- One half of the cuff that carries a toy robot's drill hand, on the side toward the body.
- Datum: the elbow axis, and the seam plane square to it. Distances run down the forearm.
- Drill: a plastic piece 21 mm across. It ends in a flange 22.4 mm across and 1.3 mm thick, with two flats 21 mm apart, between 24.6 and 25.9 mm from the elbow. It must neither turn nor pull out.
- Elbow: a 5 mm pivot between two cheeks of the upper arm, which leave 2.4 mm on this side of the seam before a rubber ring, 6 mm inside and 9 mm outside, that bears on this half.
- The upper arm ends in a flat 5.6 mm from the elbow axis. The forearm must stop against it when straight and when bent 90 degrees.
- A matching outer half closes on the seam.
- Handled by children; falls from a table.

The drill is laid in and trapped as the halves close, so it needs no screw or glue. A rib inside the cuff has a groove for the flange. The mouth is 21.3 mm across, so a lip of about 0.5 mm holds the flange in, and flats in the groove keep it from turning.

At the other end stands half of the tongue, 2.4 mm thick and 11 mm across, with a 5.2 mm hole for the pivot. Its plain face gives the rubber ring its whole track. The tongue has one square corner. The flat on top meets the upper arm when the elbow is straight, and the flat in front meets it at 90 degrees. Both lie 5.6 mm from the axis.

The cuff is ABS with walls of about 0.8 to 1.8 mm, as the outside is stepped and the inside is plain. One screw well, 15.5 mm from the elbow, stands between tongue and drill. The well for the screw's head opens to the outside and all else toward the seam, both along the pull, so a straight two-part mould makes it.

CAD program (build123d, mm):

```python
"""Right forearm inner."""

import math
from functools import cache
from build123d import *

WALL = 1.5
DRAFT = math.tan(math.radians(1.5))
CORE_DRAFT = math.tan(math.radians(0.7))
SHUT_DRAFT = math.tan(math.radians(3))  # the sides of notches, along which the core shuts on the cavity
SHORT_SCREW = 6.5
PILOT_D, CLEAR_D = 1.75, 2.4
POST_D, WELL_D, WELL_BOSS_D = 4.6, 4.7, 7
POST_SPIGOT = 1  # a post stands this far past the seam, and locates the other half
WELL_FLOOR = 2.4  # seam to the underside of a screw's head


def polar(radius, angle, centre=(0, 0)):
    return centre[0] + radius * math.cos(math.radians(angle)), centre[1] + radius * math.sin(math.radians(angle))


def bearing(a, b):
    """The angle of the line from a to b."""
    return math.degrees(math.atan2(b[1] - a[1], b[0] - a[0]))


def rect(x0, x1, y0, y1):
    return [(x0, y0), (x1, y0), (x1, y1), (x0, y1)]


def strip(a, b, width):
    """The outline of a straight band from a to b."""
    across = bearing(a, b) + 90
    return [polar(-width / 2, across, a), polar(-width / 2, across, b), polar(width / 2, across, b), polar(width / 2, across, a)]


def shrunk(points, by):
    """A polygon with each side moved inward."""
    corners = list(zip(points[-1:] + points[:-1], points, points[1:] + points[:1]))
    inward = math.copysign(90, sum(b[0] * c[1] - c[0] * b[1] for _, b, c in corners))
    moved = []
    for a, b, c in corners:
        turn = (bearing(b, c) - bearing(a, b) + 180) % 360 - 180
        moved.append(polar(by / math.cos(math.radians(turn / 2)), bearing(a, b) + turn / 2 + inward, b))
    return moved


def outline(points, radius=0, z=0):
    """A closed polygon at height z, its corners rounded as far as its sides allow."""
    points = [Vector(x, y, z) for x, y in points]
    if not radius:
        return Wire.make_polygon(points)
    arcs = []
    for a, b, c in zip(points[-1:] + points[:-1], points, points[1:] + points[:1]):
        u, v = (a - b).normalized(), (c - b).normalized()
        reach = min(radius / math.tan(math.radians(u.get_angle(v) / 2)), 0.45 * (a - b).length, 0.45 * (c - b).length)
        arcs.append(Edge.make_tangent_arc(b + u * reach, -u, b + v * reach))
    return Wire([edge for arc, after in zip(arcs, arcs[1:] + arcs[:1]) for edge in (arc, Edge.make_line(arc @ 1, after @ 0))])


def block(levels, radius=0, inset=0):
    """A faceted body through (height, outline) levels; with inset, the room inside it."""
    top = levels[-1][0]
    return Solid.make_loft([outline(shrunk(points, inset), radius and max(radius - inset, 0.4), z - inset * (z == top)) for z, points in levels],
                           ruled=True)


def drafted(points, z0, z1, radius=0, draft=DRAFT):
    """A prism that narrows from z0 to z1."""
    return block([(z0, points), (z1, shrunk(points, draft * abs(z1 - z0)))], radius)


def peg(at, d, z0, z1, draft=0):
    """A round pin or hole along Z, d across at z0; a positive draft narrows it toward z1."""
    base, high = Plane((*at, z0), z_dir=(0, 0, z1 - z0)), abs(z1 - z0)
    return Solid.make_cone(d / 2, d / 2 - draft * high, high, base) if draft else Solid.make_cylinder(d / 2, high, base)


def turned(profile, axis="Z", at=(0, 0, 0), radius=0, arc=360):
    """A body of revolution from (radius, place along the axis) points. About X or Y, an arc of 180 gives the half above the seam."""
    (r0, s0), (r1, s1) = profile[0], profile[-1]
    lean = math.copysign(CORE_DRAFT, s1 - s0) * (axis != "Z")  # ends that lie along the pull have draft
    points = [(0, s0 - lean * r0), *profile, (0, s1 + lean * r1)]
    section = Face(Wire.make_polygon([(r, s, 0) for r, s in points]))
    if radius:
        section = section.fillet_2d(radius, [v for v in section.vertices() if v.X > 1e-6])
    body = Solid.revolve(section, arc, Axis((0, 0, 0), (0, -1, 0)))
    return Pos(at) * {"X": Rot(0, 0, -90), "Y": Rot(0, 0, 0), "Z": Rot(90, 0, 0)}[axis] * body


def hollow(room, bosses):
    """The room of a shell, less what stands in it."""
    with BuildPart() as space:
        add(room)
        add(bosses, mode=Mode.SUBTRACT)
    return space.part


def screw_bosses(places, threaded, reach=30):
    """Posts that screws bite into, or the wider bosses round their heads."""
    return [peg(at, POST_D if threaded else WELL_BOSS_D, 0, reach, -CORE_DRAFT) for at in places]


def screw_spigots(places):
    return [peg(at, POST_D, 0, -POST_SPIGOT, 0.06) for at in places]


def pilot_holes(places, depth=SHORT_SCREW - WELL_FLOOR + 1):
    return [peg(at, PILOT_D + 0.05, -POST_SPIGOT, depth, CORE_DRAFT) for at in places]


def screw_wells(places, reach=30):
    return [hole for at in places for hole in (peg(at, POST_D + 0.15, 0, POST_SPIGOT), peg(at, CLEAR_D, 0, WELL_FLOOR + 1),
                                               peg(at, WELL_D, WELL_FLOOR, reach, -CORE_DRAFT))]


def cross_hole(a, b, d):
    """A round hole or pin from point a to point b."""
    way = Vector(b) - Vector(a)
    return Solid.make_cylinder(d / 2, way.length, Plane(a, x_dir=(0, 0, -1), z_dir=way))


def half_round(a, b, d):
    """A round notch in the seam from a to b, whose ends lean as those of its core do."""
    return cross_hole((*a, 0), (*b, 0), d) & drafted(strip(a, b, d + 2), 0, d / 2 + 0.5, 0, SHUT_DRAFT)


TONGUE_D = 11
TONGUE_T = 2.4
PIVOT_D = 5
ARM_END = 5.6  # the elbow's axis to the end of the upper arm, which stops the tongue both ways
CUFF = ((11.8, -27.6), (12.4, -26.8), (12.4, -23.4), (11.8, -22.9), (12.4, -22.4), (12.4, -18.9), (11.8, -18.4), (12.4, -17.9), (12.4, -14.6),
        (10.7, -13.2), (9.7, -9.6), (7.3, -7.1))
CUFF_MOUTH = CUFF[0][1]
CUFF_SCREW = [(0, -15.5)]
DRILL_STEPS = ((-1.7, 10.5, 10.5, 10.2), (10.5, 19.5, 8.1, 7.75), (19.5, 27.5, 6.45, 6.15))  # from, to, radius over the ribs at each end
DRILL_FLANGE_D, DRILL_FLANGE_T, DRILL_FLANGE_FLATS = 22.4, 1.3, 21
DRILL_GATE_ROOM = (0.6, 1.6)  # depth and half width of the pockets in the cuff for the gate on the flange's flat


def tongue():
    """Half of the forearm's tongue. Its heel stops the straight elbow, its front edge the bent one."""
    with BuildPart() as half:
        with BuildSketch():
            Circle(TONGUE_D / 2)
            Polygon((-ARM_END, 0), (-ARM_END, -8.8), (ARM_END, -8.8), (ARM_END, ARM_END), (0, ARM_END), align=None)
            Circle(PIVOT_D / 2 + 0.1, mode=Mode.SUBTRACT)
        extrude(amount=TONGUE_T)
    return half.part


@cache
def cuff_form(inset=0):
    return turned([(12.1 - inset, CUFF_MOUTH + inset), (12.2 - inset, -14.8), (9.6 - inset, -10.2),
                   (7.7 - inset, CUFF[-1][1] - inset)] if inset else CUFF, "Y", arc=180)


def cuff_mouth():
    return half_round((0, CUFF_MOUTH - 1), (0, CUFF_MOUTH + WALL + 0.9), 2 * DRILL_STEPS[0][2] + 0.3)


outer = False

seat = CUFF_MOUTH - DRILL_STEPS[0][0]
flange = turned([(DRILL_FLANGE_D / 2 + 0.1, seat - 0.02), (DRILL_FLANGE_D / 2 + 0.1, seat + DRILL_FLANGE_T + 0.02)], "Y", arc=180)
rib = cross_hole((0, seat - 1, 0), (0, seat + DRILL_FLANGE_T + 1.3, 0), 26) - cross_hole((0, seat - 2, 0), (0, seat + 4, 0), 18.4)
flats, pockets = [drafted(rect(-DRILL_FLANGE_FLATS / 2 - play, DRILL_FLANGE_FLATS / 2 + play, -30, -20), 0, high, 0, CORE_DRAFT)
                  for play, high in ((0.1, 12), DRILL_GATE_ROOM)]
with BuildPart() as shell:
    add([cuff_form(), tongue()])
    add(hollow(cuff_form(WALL), [rib, *screw_bosses(CUFF_SCREW, outer)]), mode=Mode.SUBTRACT)
    add([flange & (flats + pockets), cuff_mouth()], mode=Mode.SUBTRACT)
    if outer:
        add(screw_spigots(CUFF_SCREW))
    add(pilot_holes(CUFF_SCREW, 9.5) if outer else screw_wells(CUFF_SCREW), mode=Mode.SUBTRACT)

result = shell.part
```
